The barrel of a toy light pistol is its showpiece: see-through amber, lit from behind by a lamp. 200,000 a year.

Measure x rearward along the barrel's axis, from the pistol's datum. The two shells leave a round room of 19.9 mm radius, and their front edge is at x = -100.3. Behind the barrel is a wall with its face at x = -53.8 and a hole of 15.5 mm radius. Two spigots, 4.6 mm thick, cross the seam at x = -66, at 24.5 mm above the axis and 23.6 mm below it. Beside each is a gap 2.2 mm wide. Their screws pull the shells together and must not squeeze the barrel.

A tube 7.6 mm thick is glued in from behind, on the axis, with its front end at x = -100.8. Its infrared beam needs a clear way out.

The pistol will be dropped on its muzzle from 1.5 m.

SAN gives a clear amber part that moulds well, but it is brittle, so screw loads have to pass it by, and blows need a firm backing. The rear end is a plain ring that stands 0.1 mm from the wall behind, and a blow on the muzzle runs through the barrel into that wall.

Two lugs place the barrel. They are 2 mm thick in gaps of 2.2 mm, and their 5.1 mm holes are loose on the 4.6 mm spigots, so the screws' pull never reaches them.

The core leaves along the axis, so the bore widens toward the rear and the wall thins from about 1.75 to 1.2 mm. Two slides form the outside, with its 21 shallow rings and the lugs.

The front face has a hole of 5.6 mm for the beam. Behind it, a socket 5 mm deep takes the tube with 0.06 mm for glue. The muzzle's ring, 41.2 mm across, stands in front of the shells.

The part in FreeCAD (millimetres):

```python
"""Barrel."""

import math
import FreeCAD as App
import Part
from FreeCAD import Vector

BARREL_R, MUZZLE_R, MUZZLE, MUZZLE_L, BARREL_END = 19.7, 20.6, -103.4, 2.8, -53.9
BARREL_RIBS, BARREL_PITCH, BARREL_RIB, BARREL_RIBS_END = 21, 2.1, 0.35, -55
TUBE_D = 7.6
TUBE_X = -100.8
EARS = [(-66, 24.5), (-66, -23.6)]  # the barrel's lugs
EAR_T, EAR_R, EAR_ROOT, EAR_HOLE = 2, 4.3, 15, 5.1


def outline(corners, z=0):
    """A closed wire through corners (x, y) or (x, y, radius)."""
    points, count = [Vector(c[0], c[1], z) for c in corners], len(corners)
    ways = [(points[(k + 1) % count] - points[k]).normalize() for k in range(count)]
    stops = []
    for k, corner in enumerate(corners):
        before, after, point = ways[k - 1], ways[k], points[k]
        if len(corner) == 2:
            stops.append([point])
            continue
        radius = corner[2]
        half = before.getAngle(after) / 2
        reach, bulge = radius * math.tan(half), radius / math.cos(half) - radius
        stops.append([point - before * reach, point + (after - before).normalize() * bulge, point + after * reach])
    edges = []
    for k, stop in enumerate(stops):
        if len(stop) == 3:
            edges.append(Part.Arc(*stop).toShape())
        edges.append(Part.LineSegment(stop[-1], stops[(k + 1) % count][0]).toShape())
    return Part.Wire(edges)


def prism(corners, z0, z1):
    return Part.Face(outline(corners, z0)).extrude(Vector(0, 0, z1 - z0))


def turned(wire):
    """A profile of (x, radius) about X."""
    return Part.Face(wire).revolve(Vector(0, 0, 0), Vector(1, 0, 0), 360)


def barrel_room():
    """The barrel's inside, with the socket for the emitter's tube."""
    bore = TUBE_D / 2 + 0.03
    return turned(outline([(MUZZLE, 0), (MUZZLE, 2.8), (TUBE_X, 2.8), (TUBE_X, bore), (TUBE_X + 4.5, bore + 0.05), (TUBE_X + 5, bore + 0.3), (TUBE_X + 5, bore + 1.2),
                           (MUZZLE + 2, bore + 1.3), (MUZZLE + 2, BARREL_R - 2.1, 0.6), (BARREL_END, BARREL_R - 1.55), (BARREL_END, 0)]))


root, first = BARREL_R - BARREL_RIB, BARREL_RIBS_END - BARREL_RIBS * BARREL_PITCH
# The muzzle is dished inside its ring
edges = Part.makePolygon([Vector(x, y, 0) for x, y in [
    (BARREL_RIBS_END, root), (BARREL_END, root), (BARREL_END, 0), (MUZZLE + 0.6, 0), (MUZZLE + 0.6, MUZZLE_R - 2.6), (MUZZLE, MUZZLE_R - 2), (MUZZLE, MUZZLE_R - 0.6),
    (MUZZLE + 0.6, MUZZLE_R), (MUZZLE + MUZZLE_L - 0.6, MUZZLE_R), (MUZZLE + MUZZLE_L, root), (first, root)]]).Edges
for x in (first + k * BARREL_PITCH for k in range(BARREL_RIBS)):
    edges.append(Part.Arc(Vector(x, root, 0), Vector(x + BARREL_PITCH / 2, BARREL_R, 0), Vector(x + BARREL_PITCH, root, 0)).toShape())
part = turned(Part.Wire(edges))

# Lugs that two of the shell's screws pass
for x, y in EARS:
    foot, tip = math.copysign(root - 0.6, y), y + math.copysign(EAR_R, y)
    part = part.fuse(prism([(x - EAR_ROOT / 2, foot), (x + EAR_ROOT / 2, foot), (x + EAR_R - 1, tip, 3.5), (x - EAR_R + 1, tip, 3.5)], -EAR_T / 2, EAR_T / 2))
    part = part.cut(Part.makeCylinder(EAR_HOLE / 2, 2 * EAR_T, Vector(x, y, -EAR_T)))
part = part.cut(barrel_room())

result = part.removeSplitter()
Part.show(result)
```
